Inside a gas valve, a piezo actuator pushes up against a cap nut through a thrust bearing, which keeps the nut's torque off the ceramic when the valve is set. The bearing cannot rest on the actuator directly, because the lead exit stands up in the middle. Design the piece that goes between them.

Datum: the actuator's flat shoulder, 10 mm across.

- Lead exit: 7 mm across and 1 mm high. On it lies the flange of a plastic bush, 7 mm across and 0.8 thick; the bush's 4.8 mm barrel runs on up through the bearing.
- Bearing: 10 mm outside, 5 inside, 4 high, with its own hardened washers.
- Surrounding tube: bore 10.2 mm, ending 4.8 mm above the datum. The bearing must start inside it, to be centred.

Thrust is 260 N in use and 1,600 N if the valve jams. No gas reaches this place; it sees 5 to 50 °C. Plan for 1,500 a year.

Thrust has to go round the lead exit, so the piece is a thick washer with a recess underneath. The bearing brings its own hardened washers, so free-cutting 303 is hard enough, and every face can be turned.

The recess is 7.2 mm across and 2.1 mm deep. Lead exit and bush flange together stand 1.8 mm high, which leaves 0.3 mm, so no thrust reaches them. A 5 mm hole lets the bush's barrel through.

The rim from 7.2 to 10 mm stands on the actuator's shoulder with 38 mm². That is 7 MPa at 260 N and 42 MPa at 1,600 N. The bearing's mean diameter, 7.5 mm, lies over this rim, so the 1.4 mm roof is hardly bent.

An outside diameter of 10.1 mm centres the piece in the tube with 0.05 mm on each side. At 3.5 mm thick it leaves the lowest 1.3 mm of the bearing inside the tube.

The model, in build123d:

```python
"""Bearing seat."""

from build123d import *

PAD_D = 10.1
PAD_T = 3.5
PAD_RECESS = 7.2
PAD_DEEP = 2.1
LEAD_HOLE = 5
STANDING = (Align.CENTER, Align.CENTER, Align.MIN)
CUT = Mode.SUBTRACT


def rod(d, z0, z1, mode=Mode.ADD):
    with Locations((0, 0, z0)):
        Cylinder(d / 2, z1 - z0, align=STANDING, mode=mode)


with BuildPart() as seat:
    rod(PAD_D, 0, PAD_T)
    Hole(LEAD_HOLE / 2)
    rod(PAD_RECESS, 0, PAD_DEEP, CUT)

result = seat.part
```
